The short-circuit release of a breaker pole is a coil with a plunger. We need the iron path that closes its magnetic circuit outside the coil.

Datum: the coil's axis, with x = 0 at the fixed core's shoulder and the plunger towards +x.

- Core: shoulder 5.2 mm, with a 3.6 mm spigot reaching to x = -1.
- Coil: 10.6 mm outside, x = 0.4 to 12.7. It is in place first. One lead runs out along +x below it, its top at y = -5.2.
- Bobbin: 6.9 mm outside, slid into the coil afterwards from +x. It ends at x = 18.5.
- Plunger inside the bobbin: 4.5 mm diameter, from x = 6.5 to 17.5 at rest, moving 2.5 mm towards the core.
- Case pocket above the coil: y = 5.55 to 6.65, 9.8 mm wide.

It pulls in at about 630 ampere-turns. Indoor air, -5 to +40 °C. 2,000,000 a year.

Since the coil is already in place, the yoke is a U that drops over it with the open side towards the leads. The legs end 4.8 mm below the axis, 0.4 mm above the lead that passes under one of them.

One leg has a 3.7 mm hole for the core's spigot and backs its shoulder. The other has a 7.0 mm hole, just enough for the 6.9 mm bobbin to slide through. That leg lies at x = 14 to 15, where the plunger still reaches at the end of its stroke.

The strip is 9.6 × 1 mm. On alternating current, 630 ampere-turns r.m.s. peak at 890. Ignoring leakage, and the 1.25 mm gap round the plunger in the large hole, which lowers the flux, that gives 0.45 T across 2.5 mm, and over the plunger's 15.9 mm2 that is 7 µWb. The yoke then carries about 0.7 T. Beside the large hole half the flux passes 2.6 mm2, about 1.4 T, still short of saturation.

Low-carbon steel DC01 is a cheap magnetic strip that stamps and bends easily. Zinc, 8 µm, keeps rust off.

The model, in build123d:

```python
"""Yoke. The coil's axis is y = z = 0. x = 0 is the outer face of the core's leg, so the core's shoulder, the brief's datum, is at x = 1."""

from build123d import *

YOKE_T, YOKE_R, YOKE_W, YOKE_L, YOKE_H = 1, 0.6, 9.6, 16, 6.1
BOBBIN_D = 6.9
CORE_SPIGOT = 3.6


def strip(line, t, width, r):
    """A strip bent along a centre line, with inner radius r."""
    with BuildPart() as bent:
        with BuildLine() as path:
            FilletPolyline(*line, radius=r + t / 2)
        with BuildSketch(Plane(path.wire() @ 0, x_dir=(0, 0, 1), z_dir=path.wire() % 0)):
            Rectangle(width, t)
        sweep(path=path.wire())
    return bent.part


def yoke_line():
    low = -YOKE_W / 2
    return [(YOKE_T / 2, low), (YOKE_T / 2, YOKE_H), (YOKE_L - YOKE_T / 2, YOKE_H), (YOKE_L - YOKE_T / 2, low)]


with BuildPart() as yoke:
    add(strip(yoke_line(), YOKE_T, YOKE_W, YOKE_R))
    for x, d in ((0, CORE_SPIGOT + 0.1), (YOKE_L - YOKE_T, BOBBIN_D + 0.1)):
        with BuildSketch(Plane.YZ.offset(x)):
            Circle(d / 2)
        extrude(amount=YOKE_T, mode=Mode.SUBTRACT)

result = yoke.part
```
